Two of these make a clockwise rotor, seen from above, on a 230 g camera drone that must lift 1.6 N per rotor at 13,000 rpm with about 15 mN m. Each pivots freely on a shoulder screw standing 5.6 mm from the motor's axis: its shoulder is 3.3 mm across and 4.2 high from the bell's top face, under a flat head 4.4 across and 1.1 high. The next rotor's axis is 153 mm away and has the same reach, and the opposite blade's pivot is 11.2 mm away. Blades meet grass and fingers, must be told apart from the counter-clockwise kind by touch or sight, and are needed at 240,000 a year.

At 13,000 rpm a blade of about 1.17 g pulls 69 N on its pivot, so I want a stiff, strong plastic: nylon with 30% glass, injection moulded. The round root is 6.3 mm across, with a 3.5 mm bore. It is 4.0 mm high under the screw's head, which leaves 0.2 mm of end play to swing straight. Pressure in the bore is 69 / (3.3 x 4) = 5.2 MPa. A recess sinks the head flush.

The blade reaches 62 mm from its pivot, for a rotor of about 135 mm that clears its neighbour. Chord peaks near 17 mm, and pitch falls from about 18° near the root to 7° at 50 mm, because the outer part moves faster.

Thickness runs from 1.5 to 0.9 mm. The section stays nearly full to four fifths of the chord, then thins to a 0.25 mm trailing edge; an earlier taper would fill badly. One raised dot marks the hand.

The model, in CadQuery:

```python
"""Blade A."""

import math
import cadquery as cq

SIDES = (1, -1)
DRAFT = 1.0
DOT_D = 1.2
DOT_H = 0.3
DOT_FROM_PIVOT = 7
ROOT_D = 6.3
ROOT_H = 5.1
ROOT_PARTING = 3.3
BLADE_HEAD = (4.4, 1.1)
BLADE_SHOULDER = (3.3, 4.2)
BLADE_PLAY = 0.2
BLADE_ROWS = [  # x from the pivot, y and z of the leading edge, y and z of the trailing edge, thickness
    (2, 2.0, 4.1, -2.1, 2.6, 1.5), (8, 4.4, 4.9, -5.2, 1.8, 1.4), (14, 6.3, 5.1, -7.4, 0.6, 1.3), (20, 6.7, 5.0, -8.9, 0.2, 1.2), (26, 6.6, 4.8, -9.5, 0.3, 1.2), (32, 6.2, 4.4, -9.4, 0.6, 1.1),
    (38, 5.7, 4.1, -9.0, 1.1, 1.1), (44, 5.2, 3.8, -8.2, 1.6, 1.0), (50, 4.7, 3.5, -7.0, 2.1, 1.0), (56, 4.0, 3.4, -5.0, 2.6, 0.9), (62, 3.2, 3.4, -1.8, 3.1, 0.9)]
BLADE_CAMBER, BLADE_EDGE = 0.04, 0.25
BLADE_SHARES, BLADE_FULLNESS = (0, 0.03, 0.1, 0.3, 0.6, 0.8, 0.9, 1), (0, 0.5, 0.85, 1, 1, 0.95, 0.75, 0)  # along the chord; it tapers late, so that the mould fills


def tan(degrees):
    return math.tan(math.radians(degrees))


def camber_line(row, share, lift=0.0):
    """A point of a blade's section, share of the chord behind the leading edge and lift above its middle."""
    x, y0, z0, y1, z1, _ = row
    return cq.Vector(x, y0 + (y1 - y0) * share, z0 + (z1 - z0) * share + 4 * BLADE_CAMBER * (y0 - y1) * share * (1 - share) + lift)


def section(row):
    """A cambered aerofoil with a round nose and a fine trailing edge."""
    upper, lower = (
        [camber_line(row, s, side * (BLADE_EDGE + (row[5] - BLADE_EDGE) * f) / 2) for s, f in zip(BLADE_SHARES, BLADE_FULLNESS)]
        for side in SIDES
    )
    return cq.Wire.assembleEdges([
        cq.Edge.makeSpline(upper, parameters=BLADE_SHARES),
        cq.Edge.makeLine(upper[-1], lower[-1]),
        cq.Edge.makeSpline(lower, parameters=BLADE_SHARES),
        cq.Edge.makeLine(lower[0], upper[0]),
    ])


aerofoil = cq.Workplane(obj=cq.Solid.makeLoft([section(row) for row in BLADE_ROWS]))

# the root, drafted both ways from the parting plane
root = (
    cq.Workplane("XZ")
    .polyline([
        (0, 0),
        (ROOT_D / 2 - ROOT_PARTING * tan(DRAFT), 0),
        (ROOT_D / 2, ROOT_PARTING),
        (ROOT_D / 2 - (ROOT_H - ROOT_PARTING) * tan(DRAFT), ROOT_H),
        (0, ROOT_H),
    ])
    .close()
    .revolve(360, (0, 0), (0, 1))
)

# the stepped bore for the pivot
bore = cq.Workplane("XY").circle((BLADE_SHOULDER[0] + BLADE_PLAY) / 2).extrude(ROOT_H)
head_seat = BLADE_SHOULDER[1] - BLADE_PLAY
head_bore = cq.Workplane("XY", origin=(0, 0, head_seat)).circle((BLADE_HEAD[0] + 0.2) / 2).extrude(ROOT_H - head_seat)

# a raised dot on the upper surface
first, second = (camber_line(row, 0.3, row[5] / 2) for row in BLADE_ROWS[1:3])
spot = first + (second - first) * ((DOT_FROM_PIVOT - first.x) / (second.x - first.x))
dot_height = 0.3 + DOT_H
dot = cq.Workplane(obj=cq.Solid.makeCone(
    DOT_D / 2 + dot_height * tan(10), DOT_D / 2, dot_height, spot - cq.Vector(0, 0, 0.3), cq.Vector(0, 0, 1)
))

result = aerofoil.union(root).cut(bore).cut(head_bore).union(dot).mirror("XZ")
```
